This body carries a robot's tool flange and swings ±150° in the forearm's fork, whose gap is 114 mm. Datum: where the bend axis (y, left positive) meets the flange axis (x, forward).

- Both sides: thin bearings 88.9 × 101.6 × 6.35 mm, outer faces at y = ±51.5.
- Left: a 63.5 mm gear cup seats at y = 32.2, with eight M5 on a 30 mm circle, four 3 mm pins on 32 mm and a 16 mm axle.
- Right: a 47 × 7 mm bearing from y = −28.5 outward, and round it a bevel gear needing 83 mm, its teeth from y = −29.8 outward.
- Front: the tool flange's own bevel gear, which also needs 83 mm, its teeth from x = 29.8; a 100 × 13 mm bearing from x = 58, with a 1 mm shim behind; a 108 mm square cap at x = 77 with eight M5, 57.5 mm from the axis, 9° either side of each diagonal.
- A 53 mm sleeve seats from x = 21.5 to 28.

A 45 mm hose bundle bends through the middle. Bend torque peaks at 178 N m. The gears run in grease. 1,500 a year.

Four bearing seats, a gear room and a hose passage meet in one small body, so I cast it in sand and mill it from five sides. Ductile iron expands much like the steel bearings, which keeps their fits, and it allows a wall of only 4.2 mm round the side bearings.

The pattern splits on the plane through both axes. One core forms the 50 mm passage and the 51 mm gap between the two ears, where the bundle bends. The front block is 109 mm wide, which leaves 2.5 mm to the fork on each side.

At peak torque each of the eight M5 would have to hold 178 / 0.015 / 8 = 1.5 kN by friction, about its limit. The four reamed pin holes therefore back them up, placed within 0.03 mm. Bosses above and below carry M6 ports for filling and draining grease.

The part in build123d (millimetres):

```python
"""Wrist body."""

import math
from collections import namedtuple
from functools import cache
from build123d import *

Land = namedtuple("Land", "way at w h")
Seat = namedtuple("Seat", "way at d depth lead", defaults=[0])
Pocket = namedtuple("Pocket", "way at rounds depth")  # its outline is the hull of rounds (u, v, radius)
Groove = namedtuple("Groove", "way at d bore depth")  # a ring in a face
Undercut = namedtuple("Undercut", "way at d bore depth")  # behind a bore, which a disc cutter passes
Holes = namedtuple("Holes", "way at d depth kind through", defaults=["drill", False])  # drill, tap, ream or spot
WAYS = {"+X": (1, 0, 0), "-X": (-1, 0, 0), "+Y": (0, 1, 0), "-Y": (0, -1, 0), "+Z": (0, 0, 1), "-Z": (0, 0, -1)}
ACROSS = {"X": Plane.YZ, "Y": Plane.XZ, "Z": Plane.XY}
PITCH = {3: 0.5, 4: 0.7, 5: 0.8, 6: 1, 8: 1.25, 10: 1.5, 12: 1.75, 16: 2}
CLEAR = {3: 3.4, 4: 4.5, 5: 5.5, 6: 6.6, 8: 9, 10: 11, 12: 13.5, 16: 18}


def polar(r, angle):
    return r * math.cos(math.radians(angle)), r * math.sin(math.radians(angle))


def spaced(count, first=0):
    return [first + 360 * k / count for k in range(count)]


def on(axis, origin, spots):
    """Points (u, v) on the plane across an axis: y and z across X, x and z across Y, x and y across Z."""
    return [Vector(origin) + ACROSS[axis].from_local_coords(spot) for spot in spots]


def ring(axis, centre, circle, angles):
    return on(axis, centre, [polar(circle / 2, angle) for angle in angles])


def corners(u, v, about=(0, 0)):
    return [(about[0] + a * u, about[1] + b * v) for a, b in ((1, 1), (-1, 1), (-1, -1), (1, -1))]


PASSAGE = 50  # clear way for the hose bundle
STOCK = 3  # on machined faces of sand castings; where cores form a straight wall, their boxes add half a degree of draft, which is not drawn
SNUG = 0.005  # on the radius: one ring of each bearing is so tight (k5, N7); the other slides in or on its seat (H7, h6)
SHIM_T = 1
PIN_PLAY = 0.05  # on the diameter: play of the holes in a piece that slides over several pins at once
Cup = namedtuple("Cup", "size outside wide length pitch room circle screw boss boss_t bore out_circle out_screw")
BEND_CUP = Cup(25, 85, 10, 31.8, 63.5, 66, 75, 4, 40, 3.5, 20, 30, 5)
GUIDE_D = 53
FORK_SIDES = {"+Y": 1, "-Y": -1}
PLUG_STOCK, PLUG_SEAT_D = 2, 17  # the bosses of the M6 plugs are cast so much higher, and spot-faced


def plug_seat(ports):
    return Holes(ports.way, [at + Vector(WAYS[ports.way]) * PLUG_STOCK for at in ports.at], PLUG_SEAT_D, PLUG_STOCK, "spot")


EAR_IN = 25.5
EAR_OUT = 51.5
EAR_R = 55
WRIST_FACE = 108
WRIST_CORNER = 22
WRIST_BARREL = 47
WRIST_THROAT = 20.5
WRIST_END = 77
TWIST_BEARING = 58
EAR_BEARING, FLANGE_BEARING = (88.9, 101.6, 6.35), (70, 100, 13)
EAR_SEAT = EAR_OUT - EAR_BEARING[2]
CAP_SCREWS = [polar(57.5, corner + step) for corner in spaced(4, 45) for step in (-9, 9)]
CUP_TOP = 64
CUP_PIN = 3
BEND_FACE = CUP_TOP - BEND_CUP.length
MITRE_NOSE = 28.5
MITRE_DISH = 36
MITRE_ROOM = 83
SLEEVE_FROM = 21.5
SLEEVE_SEAT = 28


def cup_holes(cup, way, level, depth, tapped=True):
    """The eight screws and four pins of a flexspline's boss. The screws' clamp carries the working torque, and the pins a collision."""
    centre = Vector(WAYS[way]) * level
    return [Holes(way, ring(way[1], centre, cup.out_circle, spaced(8, 22.5)), *((cup.out_screw, depth, "tap") if tapped else (CLEAR[cup.out_screw], depth, "drill")), True),
            Holes(way, ring(way[1], centre, cup.out_circle + 2, spaced(4, 45)), CUP_PIN if tapped else CUP_PIN + PIN_PLAY, depth, "ream", True)]


WRIST_OUTPUT_TAPS, WRIST_PIN_HOLES = cup_holes(BEND_CUP, "+Y", BEND_FACE, BEND_FACE - EAR_IN)
WRIST_CAP_TAPS = Holes("+X", on("X", (WRIST_END, 0, 0), CAP_SCREWS), 5, 12, "tap")
WRIST_GREASE = [Holes(way, [Vector(42, 0, 0) + Vector(WAYS[way]) * (WRIST_BARREL + 2)], 6, 8, "tap", True) for way in ("+Z", "-Z")]  # one room for the mitre gears and both reducers
WRIST_CUTS = [Land("+X", (WRIST_END, 0, 0), WRIST_FACE + 6, WRIST_FACE + 6), Seat("+X", (WRIST_END, 0, 0), FLANGE_BEARING[1], WRIST_END - TWIST_BEARING + SHIM_T, 0.5),
              Seat("+X", (TWIST_BEARING - SHIM_T, 0, 0), MITRE_ROOM, TWIST_BEARING - SHIM_T - SLEEVE_SEAT), Seat("+X", (SLEEVE_SEAT, 0, 0), GUIDE_D, SLEEVE_SEAT - SLEEVE_FROM + 2, 0.5), WRIST_CAP_TAPS,
              *[cut for way, side in FORK_SIDES.items() for cut in (
                  Seat(way, (0, side * (EAR_OUT + 5), 0), 2 * EAR_R + 2, 5), Seat(way, (0, side * EAR_OUT, 0), EAR_BEARING[1] - 2 * SNUG, EAR_BEARING[2], 0.5), Seat(way, (0, side * EAR_SEAT, 0), 97, 0.5))],
              Seat("+Y", (0, EAR_SEAT - 0.5, 0), BEND_CUP.room, EAR_SEAT - 0.5 - BEND_FACE),
              Holes("+Y", [Vector(0, BEND_FACE, 0)], BEND_CUP.bore - 4, BEND_FACE - EAR_IN, "ream", True), WRIST_OUTPUT_TAPS, WRIST_PIN_HOLES,
              Seat("-Y", (0, 0.5 - EAR_SEAT, 0), MITRE_ROOM + 1, EAR_SEAT + 0.5 - MITRE_DISH), Groove("-Y", (0, 1 - MITRE_DISH, 0), MITRE_ROOM + 1, 54, MITRE_DISH - MITRE_NOSE - 1.5),
              Seat("-Y", (0, 1 - MITRE_DISH, 0), 47, MITRE_DISH - 1 - MITRE_NOSE, 0.5), Seat("-Y", (0, -MITRE_NOSE, 0), 43, 0.5), *map(plug_seat, WRIST_GREASE), *WRIST_GREASE]


def facing(way, at):
    """The plane through a point that looks the given way."""
    return Plane(Vector(at), ACROSS[way[1]].x_dir, WAYS[way])


def across(axis, level):
    """The sketch plane across an axis."""
    return Plane(Vector(WAYS["+" + axis]) * level, ACROSS[axis].x_dir, ACROSS[axis].z_dir)


def hull(rounds):
    """The face that a band round the circles (u, v, radius) encloses."""
    steps = [max(rounds, key=lambda c: c[0] * math.cos(a) + c[1] * math.sin(a) + c[2]) for a in (math.radians(k + 0.5) for k in range(360))]
    rim = [c for k, c in enumerate(steps) if c != steps[k - 1]]
    pairs = list(zip(rim, rim[1:] + rim[:1]))
    turns = [math.degrees(math.atan2(b[1] - a[1], b[0] - a[0]) - math.acos((a[2] - b[2]) / math.dist(a[:2], b[:2]))) for a, b in pairs]
    touch = lambda c, angle: Vector(c[:2]) + polar(c[2], angle)
    edges = []
    for k, (a, b) in enumerate(pairs):
        sweep_angle = (turns[k] - turns[k - 1]) % 360
        edges += [Edge.make_three_point_arc(touch(a, turns[k - 1]), touch(a, turns[k] - sweep_angle / 2), touch(a, turns[k])), Edge.make_line(touch(a, turns[k]), touch(b, turns[k]))]
    return Face(Wire(edges))


def outline(points, radius=0):
    """A polygon with rounded corners."""
    with BuildSketch() as sketch:
        Polygon(*points, align=None)
        if radius:
            fillet(sketch.vertices(), radius)
    return sketch.face()


def oblong(w, h, radius, about=(0, 0)):
    return outline(corners(w / 2, h / 2, about), radius)


def waisted(w, h, radius):
    """An oblong whose sides lean in from its middle, for draft."""
    top = w / 2 - h / 2 * math.tan(math.radians(1.5))
    with BuildSketch() as sketch:
        Polygon((w / 2, 0), (top, h / 2), (-top, h / 2), (-w / 2, 0), (-top, -h / 2), (top, -h / 2), align=None)
        fillet([corner for corner in sketch.vertices() if abs(corner.Y) > 1], radius)
    return sketch.face()


def disc(radius, about=(0, 0)):
    return Face(Wire.make_circle(radius, Plane((*about, 0))))


def slab(axis, face, low, high, edge=0):
    """A face extruded along an axis from low to high, the edges of both ends rounded."""
    way = Vector(WAYS["+" + axis])
    with BuildPart() as part:
        extrude(across(axis, low) * face, amount=high - low, dir=way)
        if edge:
            ends = part.faces().sort_by(Axis((0, 0, 0), way))
            fillet(ends[0].edges() + ends[-1].edges(), edge)
    return part.part


def parted(face, height, draft=1.5):
    """A face extruded up and down from the parting at z = 0, with draft."""
    with BuildPart() as part:
        extrude(face, amount=height, both=True, taper=draft)
    return part.part


def turned(profile, radius=0, plane=Plane.XY):
    """A profile (r, z) revolved about a plane's z."""
    with BuildPart() as part:
        revolve(plane * (Plane.XZ * outline(profile, radius)), Axis(plane.origin, plane.z_dir))
    return part.part


def core_depth(holes):
    """How deep the drill's full diameter goes."""
    return holes.depth + (0 if holes.through else 2 * PITCH[holes.d] if holes.kind == "tap" else 1 if holes.kind == "ream" else 0)


def removed(cut):
    """The metal that a machined feature takes away."""
    way = Vector(WAYS[cut.way])
    if isinstance(cut, Land):
        return [Solid.extrude(facing(cut.way, cut.at) * Face.make_rect(cut.w, cut.h), way * 3 * STOCK)]
    if isinstance(cut, Pocket):
        return [Solid.extrude(Pos(cut.at) * (ACROSS[cut.way[1]] * hull(cut.rounds)), way * -cut.depth)]
    r = cut.d / 2
    if isinstance(cut, (Groove, Undercut)):
        inner = cut.bore / 2 * isinstance(cut, Groove)
        return [turned([(inner, 0), (inner, -cut.depth), (r, -cut.depth), (r, 0)], plane=facing(cut.way, cut.at))]
    if isinstance(cut, Seat):
        mouth = [(r, -cut.lead), (r + cut.lead, 0)] if cut.lead else [(r, 0)]
        return [turned([(0, 0), (0, -cut.depth), (r, -cut.depth), *mouth], plane=facing(cut.way, cut.at))]
    core, deep = r - (PITCH[cut.d] / 2 if cut.kind == "tap" else 0.1), core_depth(cut)
    floor = [(core, -deep), (core, -cut.depth)] if deep > cut.depth else []
    hole = turned([(0, 0), (0, -deep), *floor, (r, -cut.depth), (r, 0)])
    return [facing(cut.way, at) * hole for at in cut.at]


def machine(cuts):
    """Cuts faces, seats, pockets and holes from the part that is being built."""
    add([solid for cut in cuts for solid in removed(cut)], mode=Mode.SUBTRACT)


@cache
def wrist_body_skin():
    ear = [(EAR_R - 8.5, EAR_IN + 6), (EAR_R, EAR_SEAT - 4), (EAR_R, EAR_OUT + 6), (0, EAR_OUT + 6)]
    with BuildPart() as wrist:
        add(turned([*[(r, -y) for r, y in ear[::-1]], *ear], plane=facing("+Y", (0, 0, 0))))
        add(turned([(0, 10), (WRIST_BARREL, 10), (WRIST_BARREL, 50), (WRIST_BARREL + 4, 55), (0, 55)], plane=Plane.YZ))
        add(slab("X", waisted(WRIST_FACE + 1, WRIST_FACE, WRIST_CORNER), 40, 90) & parted(oblong(60, 140, 0, (81, 0)), 60))
        add([turned([(0, -8), (9, -8), (6.5, PLUG_STOCK), (0, PLUG_STOCK)], plane=facing(port.way, port.at[0])) for port in WRIST_GREASE])
        add(parted(oblong(2 * (WRIST_END + STOCK), 2 * (EAR_OUT + STOCK) + 1, 0), 60), mode=Mode.INTERSECT)
    return wrist.part


@cache
def wrist_body_rooms():
    """The passage, and the gap between the ears in which the tool's lines bend."""
    return [slab("X", disc(PASSAGE / 2), 10, WRIST_END + 10), slab("Z", oblong(100, 2 * EAR_IN, 3, (WRIST_THROAT - 50, 0)), -70, 70)]


with BuildPart() as wrist:
    add(wrist_body_skin())
    add(wrist_body_rooms(), mode=Mode.SUBTRACT)
    machine(WRIST_CUTS)

result = wrist.part
```
